We need the runway for the pusher carriage of a truck loading dock. There is one run on each side, 18 m long without a gap, with the inner faces 2,580 mm apart. Measured outward from the inner face, the carriage's wheels run from 0 to 36 mm, and a steel channel with the drive chain lies from 40 to 100. Side rollers run on the inner face, 15 to 39 mm below the top.

Legs stand up to 3,900 mm apart and will be cut to suit your depth. The front wheel presses with 6 kN, and the rear one, 880 mm behind it, with 1 kN. The chain is anchored at the run's ends and pulls up to 30 kN. Sag must stay under 4 mm. Our stock comes in 6 m lengths. Six docks a year, indoors.

The run needs a flat top for wheel and chain and a flat inner side for the rollers. A rectangular hollow section gives both without machining. I take 100 x 150 x 10 mm in S355, on edge: 100 is just what wheel strip and channel need side by side.

On a 3,900 mm span taken as simply supported, 6 kN in the middle bends it by 2.9 mm and the rear wheel adds 0.4. The stress from the 6 kN is 6,000 x 3,900 / 4 / 168,000 = 35 MPa. So stiffness sets the depth, not strength.

The corners are rounded to 15 mm. The wheel therefore bears on the flat from 15 mm outward, and the side rollers start just where the inner face becomes flat.

Each piece is a full 6,000 mm stock length, sawn square and left undrilled. Three are butt-welded per side and dressed flush, then painted. Between square ends, a weld from outside would reach only about half way through the 10 mm wall. So each end that meets another is ground to 30 degrees all round, 5.2 mm along the rail, leaving a 1 mm land at the inside, so that the length stays 6,000 mm. The program draws the middle piece, which has both ends bevelled. The two outer pieces keep their free end square, where the chain is anchored.

The part in build123d (millimetres):

```python
"""Rail. Its length runs along z and y is up; the origin is in the middle of the section, 75 below the top and 50 from the inner face."""

from collections import namedtuple
from build123d import *

Bar = namedtuple("Bar", "kind w h length wall r", defaults=(0, 0))  # a sawn length of stock section
RAIL = Bar("box", 100, 150, 6000, 10, 15)
BEVEL = (RAIL.wall - 1, 5.2)  # across the end face and along the rail: 30 degrees, with a land of 1 at the inside
WELDED_ENDS = (0, -1)  # both ends of the middle piece; an outer piece has only one, and its free end stays square


def section(bar):
    """The cross-section of a stock bar; an angle's corner and a channel's back lie on the axis."""
    w, h, t = bar.w, bar.h, bar.wall
    with BuildSketch() as sketch:
        if bar.kind == "box":
            RectangleRounded(w, h, bar.r)
            RectangleRounded(w - 2 * t, h - 2 * t, bar.r - t, mode=Mode.SUBTRACT)
        elif bar.kind == "angle":
            Rectangle(w, t, align=Align.MIN)
            Rectangle(t, h, align=Align.MIN)
        elif bar.kind == "channel":
            Rectangle(w, h, align=(Align.CENTER, Align.MIN))
            with Locations((0, t)):
                Rectangle(w - 2 * t, h, align=(Align.CENTER, Align.MIN), mode=Mode.SUBTRACT)
        elif bar.kind == "round":
            Circle(w / 2)
        else:
            Rectangle(w, h)
    return sketch.sketch


bar = RAIL
holes = ()

profile = section(bar)
with BuildPart() as part:
    extrude(profile, amount=bar.length)
    for mouth, way, d, depth in holes:
        with BuildSketch(Plane(mouth, z_dir=way)):
            Circle(d / 2)
        extrude(amount=depth, mode=Mode.SUBTRACT)
    for k in WELDED_ENDS:
        end = part.faces().sort_by(Axis.Z)[k]
        chamfer(end.outer_wire().edges(), *BEVEL, reference=end)

result = part.part
```
